A toy cat's stuffed tail needs a core that a child can bend by hand and that then stays put.

Datum: the tail's pivot axis, z = 0 at the core's centre line where it is clamped.
- Root: clamped flat on a 10 mm round face round a 2 mm screw on the axis, and leaves toward -y. The seat will be cut to suit.
- Delivered curl: forward to y = -44, a turn to +x, then up and back over itself. It stays within x = 62 and z = 57, inside the stuffing.
- Normal wag torque up to 50 mN m must leave no lasting bend. 90 mN m, a rare worst case, must not fold it.
- A child's hand sets it at about 150 mN m.
- The coat takes any pull on the tail.
- A TPE sheath, 1.8 mm bore and 2.6 mm outside, slides on over the tip and covers the wire from y = -6.7 to near the tip. It holds the ends, should the wire ever break.
- No end may pierce the fur.
- Indoor use, no rust; 50,000 a year.

A part that bends and stays is a soft metal wire. Low-carbon steel C10C with about 220 MPa yield gives the diameter. At 1.6 mm it first yields at π x 1.6³/32 x 220 = 88 N mm and folds at 1.6³/6 x 220 = 150 N mm. That clears the 50 mN m wag, just reaches yield at the rare 90, and suits the hand.

The root is an eye of 2.6 mm radius round the screw, so the wire can't be pulled out. A reverse bend brings it back to the centre line. A round eye alone could still turn on the screw, so the seat needs a groove that follows both the eye and this bend. The tip is turned through 250° into an eye of 3 mm radius. Its cut end stops about 3 mm short of the wire and points back at it, not at the fur; it must be free of burrs. Such tight bends stretch the outer fibre by 0.8 / 2.6 = 31 %, another reason for soft steel.

Between the eyes the wire runs 34.5 mm forward, turns on 5 mm radius and curls up on 23 mm.

It is bent from the coil and then zinc plated; the tip's eye is closed last, once the wire's sheath is on. Repeated bending will tire it; its life has to be tested.

CAD program (FreeCAD, mm):

```python
"""Tail spine. The origin is on the pivot axis, 9.6 mm below the brief's z = 0: the clamped centre line lies at SPINE_Z."""

import math
import FreeCAD as App
import Part
from FreeCAD import Vector

TAIL_PLANE = -44  # the tail's seam, ahead of its axis
CAP_Z = 6.3
CAP_T = 2.5
SPINE_D = 1.6
SPINE_EYE = 2.6
SPINE_ELBOW = 5
SPINE_Z = CAP_Z + CAP_T + SPINE_D / 2
EYE_NECK = 2 * SPINE_EYE * math.sin(math.radians(60))  # from the eye's centre to the straight
SPINE_BENDS = [  # straight before the bend, turn about the wire, angle, radius
    (0, 0, 270, SPINE_EYE), (0, 180, 60, SPINE_EYE), (-TAIL_PLANE - SPINE_ELBOW - EYE_NECK, 0, 90, SPINE_ELBOW),
    (5, 90, 16, 20), (27.5, 0, 164, 23), (2, 0, 125, 3), (0, 0, 125, 3)]


def polar(radius, angle):
    return Vector(radius * math.cos(math.radians(angle)), radius * math.sin(math.radians(angle)), 0)


def spine_start():
    """The free end of the spine's eye: its place, its heading, and the way to the eye's centre."""
    return polar(SPINE_EYE, 210) + Vector(0, 0, SPINE_Z), polar(1, 120), polar(1, 30)


def spine_path():
    """The straights and arcs of the spine's centre line, in the tail's frame."""
    (at, heading, toward), edges = spine_start(), []
    for feed, turn, angle, radius in SPINE_BENDS:
        if feed:
            edges.append(Part.LineSegment(at, at + heading * feed).toShape())
        at, toward = at + heading * feed, App.Rotation(heading, turn).multVec(toward)
        centre, pivot = at + toward * radius, heading.cross(toward)
        middle, end = (centre - App.Rotation(pivot, share * angle).multVec(toward) * radius for share in (0.5, 1))
        edges.append(Part.Arc(at, middle, end).toShape())
        bend = App.Rotation(pivot, angle)
        at, heading, toward = end, bend.multVec(heading), bend.multVec(toward)
    return edges


edges = spine_path()
d = SPINE_D

start, heading, _ = spine_start()
profile = Part.Wire([Part.Circle(start, heading, d / 2).toShape()])
length = Part.Wire(edges).makePipeShell([profile], True, False)

result = length
Part.show(result)
```
